The gearbox that drives a pallet shuttle is clamped to a 10 mm wall and slides 6 mm along it to tighten its chain. Four M6 x 30 screws, on a rectangle 96 high by 68 wide about the gearbox's axis, pass through its 12 mm flange and slots in the wall; this part receives them on the far side. They are tightened from the gearbox's side only, with no spanner behind. The gearbox's round nose, 60 mm across, comes through and ends 10 beyond the wall; the chain wheel's shoulder is 18 beyond it. The chain pulls with up to 1.7 kN. Between its two runs a lift shaft, 35 mm thick, turns level with the gearbox's axis and 61.8 from it at mid slide. The wall is powder coated. Quantity: 300 a year.

Four loose nuts would turn, and someone would have to hold them. A single plate with four threads can't turn, because the gearbox's nose and the other screws hold it, and it moves along with the gearbox when the chain is tightened.

After the flange and wall, 8 mm of each screw is left, so the plate is 8 mm thick and every thread is used to its full length. It ends 2 mm short of the nose's tip and well clear of the chain wheel. Its edge stands 3.3 mm from the lift shaft at mid slide, and tightening the chain draws it away. With the chain slack and the gearbox slid right up to the shaft, 0.3 mm is left, so the plate can't be wider.

The plate is 112 x 82 mm, which leaves 7 to 8 mm from the screws' centres to the edges, with a 60.3 mm hole for the nose. Friction holds the chain's pull: four M6 at about 9 kN each and a coefficient of 0.15 give 5.4 kN against 1.7.

It is S235, laser-cut, tapped, tumbled and zinc plated. Paint under a clamped face would creep and loosen the screws. So the wall must be masked before it is powder coated, under the plate and under the gearbox's flange.

The model, in CadQuery:

```python
"""Nut plate. The gearbox's axis is z, its height lies along x, and its face on the wall is z = 0."""

import cadquery as cq

TAB_PLAY = 0.3
TRAVEL_BOX = dict(face=(112, 82), pilot=60, bolts=(96, 68), screw=6, plate=8)
box = TRAVEL_BOX

plate = (
    cq.Workplane("XY")
    .box(*box["face"], box["plate"], centered=(True, True, False))
    .edges("|Z")
    .fillet(8)
    .cut(cq.Workplane("XY").circle((box["pilot"] + TAB_PLAY) / 2).extrude(box["plate"]))
    .cut(cq.Workplane("XY").rarray(*box["bolts"], 2, 2).circle(box["screw"] / 2).extrude(box["plate"]))
)

result = plate
```
